- Closes the nose, floor and tail of a tracked robot's hull. 40 a year.
- Datum: x from the mid-plane, y rearward from the turret's axis, z from the ground, in mm.
- Two 6 mm side plates have their inner faces at x = ±128. Their outline (y, z) runs (-129, 192), (-184, 137), (-92, 45), (440, 45), (440, 192). The deck's frame begins at y = -100, top at z = 192.
- On the upper slope of the nose, measured up from its tip:
  - actuator clevis at x = 0, 52 up: four M5 screws, ±30 across and ±8 up, into a backing plate;
  - lamps at x = ±105, 52 up: two M4 screws each, ±16 across, and a 7 mm cable bush;
  - an M12 cable gland at x = -54, 48 up.
- The actuator loads the clevis with up to 2,000 N.
- The floor carries a 5.6 kg battery and electronics.
- Outdoors, IP54.

The hull must be tight, so I make nose, floor and tail from one strip: the only seams are those to the side plates and the deck's frame. It is 4 mm aluminium 5052-H32, which folds and welds well, cut by laser to a width of 256 mm so that it drops between the sides.

Four bends of 45°, 90°, 45° and 90° follow the sides' outline. The inside radius is 6 mm, one and a half times the thickness. A 29 mm flange runs back from the top of the nose to the deck's frame.

The holes are drilled in a jig after folding, so they sit true to the finished slope: 5.5 mm for the clevis, 4.5 mm for the lamps, 7 mm for their bushes. The gland screws straight into the wall, where 4 mm give it 2.7 turns at 1.5 mm pitch. The clevis's threads lie in the backing plate, so the sheet only needs clearance holes.

CAD program (CadQuery, mm):

```python
"""Belly pan."""

import math
import cadquery as cq

CLEAR = {2.5: 2.9, 3: 3.4, 4: 4.5, 5: 5.5, 6: 6.6, 8: 9, 10: 11}
HULL_HALF, SIDE_T, PAN_T, PAN_BEND = 134, 6, 4, 6
INSIDE_HALF = HULL_HALF - SIDE_T
FLOOR_Z = 45
RIM_Z = 192
NOSE_Y, NOSE_Z, NOSE_SLOPE = -184, 137, 45
DECK_Y, TAIL_Y = -100, 440
HULL_LINE = [(DECK_Y, RIM_Z), (NOSE_Y + RIM_Z - NOSE_Z, RIM_Z), (NOSE_Y, NOSE_Z), (NOSE_Y + NOSE_Z - FLOOR_Z, FLOOR_Z), (TAIL_Y, FLOOR_Z), (TAIL_Y, RIM_Z)]
LAMP_X = 105
LAMP_SEAT, CLEVIS_SEAT, GLAND_SEAT, GLAND_X = 52, 52, 48, -54  # up the nose from its tip
LAMP_SLEEVE = (4, 7, 4)

# On the nose's slope: y runs up it, z out of it.
SLOPE = math.radians(NOSE_SLOPE)
NOSE = cq.Workplane(cq.Plane((0, NOSE_Y, NOSE_Z), (1, 0, 0), (0, -math.sin(SLOPE), math.cos(SLOPE))))

CLEVIS_HOLES = [(x, CLEVIS_SEAT + y) for x in (-30, 30) for y in (-8, 8)]
LAMP_SEATS = [(s * LAMP_X, LAMP_SEAT) for s in (-1, 1)]
LAMP_HOLES = [(x + dx, y) for x, y in LAMP_SEATS for dx in (-16, 16)]


def hull_corners(inset):
    """The hull's side view, from the deck's front edge round nose and floor to the tail, that far inside the skin."""
    points = [cq.Vector(*p) for p in HULL_LINE]
    inward = [cq.Vector(0, 0, 1).cross((b - a).normalized()) for a, b in zip(points, points[1:])]
    moved = [p + (a + b) * (inset / (1 + a.dot(b))) for p, a, b in zip(points, inward[:1] + inward, inward + inward[-1:])]
    return [(p.x, p.y) for p in moved]


def bent(body, corners, r):
    """Rounds the edges that run across the hull at corners (y, z)."""
    places = [cq.Vector(0, y, z) for y, z in corners]
    return body.edges("|X").filter(lambda e: any((e.Center() - p).Length < 0.1 for p in places)).fillet(r)


def make_belly_pan():
    outer, inner = hull_corners(0), hull_corners(PAN_T)
    pan = cq.Workplane("YZ").polyline(outer + inner[::-1]).close().extrude(INSIDE_HALF, both=True)
    pan = bent(pan, outer[1:-1], PAN_BEND + PAN_T)
    pan = bent(pan, inner[1:-1], PAN_BEND)
    return (
        pan.copyWorkplane(NOSE)
        .pushPoints(CLEVIS_HOLES).hole(CLEAR[5], PAN_T)
        .pushPoints(LAMP_HOLES).hole(CLEAR[4], PAN_T)
        .pushPoints(LAMP_SEATS).hole(LAMP_SLEEVE[1], PAN_T)
        .pushPoints([(GLAND_X, GLAND_SEAT)]).hole(12, PAN_T)
    )


result = make_belly_pan()
```
